Between the enamelled coils of a small alternator and its laminated core, each slot needs an insulating lining that survives winding by hand and years at 100 °C, with up to about 190 V between lines when the turbine runs away. The slot runs from 41 to 59 mm from the machine's axis, widens from 4.6 to 8.8 mm on the way, has 1.2 mm corner radii at its floor and is 105 mm long; a separate wedge closes its narrow side, and bare steel at the core's ends must stay 3 mm from the copper along the surface. With 27 slots a machine, 81,000 are used a year.

Thin, tough and good well past 100 °C: that is aramid paper, die-cut flat and folded hot over a slot-shaped form.

The liner covers the floor and both sides and leaves the narrow side open, so the wires can be laid in and the wedge can close it. It follows the slot's taper and its 1.2 mm corners, so it lies against the steel and passes heat.

The paper is 0.2 mm thick. Over a developed width of about 43 mm it takes 9 mm² of a 119 mm² slot, room that would otherwise hold copper.

It is 111 mm long. The 3 mm standing out at each end gives the surface distance from copper to core and covers the sharp stamped edge where the coils turn.

The model, in CadQuery:

```python
"""Slot liner."""

from math import cos, radians, tan
import cadquery as cq

FRONT_BORE = 128
SLOTS, STACK_L, STATOR_BORE = 27, 105, 80
TOOTH_W = 5
TIP_H = 1
YOKE_H = 5
SLOT_R = 1.2
LINER_T = 0.2
CUFF = 3
SLOT_TOP, SLOT_FLOOR = STATOR_BORE / 2 + TIP_H, FRONT_BORE / 2 - YOKE_H
LINER_L = STACK_L + 2 * CUFF


def slot_half_width(x, inset=0):
    """The teeth have parallel sides, so a slot widens outward."""
    half = radians(180 / SLOTS)
    return x * tan(half) - (TOOTH_W / 2 + inset) / cos(half)


def slot_section(start, inset=0):
    floor = SLOT_FLOOR - inset
    near, far, corner = slot_half_width(start, inset), slot_half_width(floor, inset), SLOT_R - inset
    return (
        cq.Sketch()
        .polygon([(start, -near), (floor, -far), (floor, far), (start, near), (start, -near)])
        .vertices(">X")
        .fillet(corner)
        .reset()
    )


liner = cq.Workplane("XY").placeSketch(slot_section(SLOT_TOP)).extrude(LINER_L / 2, both=True)
bore = cq.Workplane("XY").placeSketch(slot_section(STATOR_BORE / 2, LINER_T)).extrude(LINER_L / 2, both=True)

result = liner.cut(bore)
```
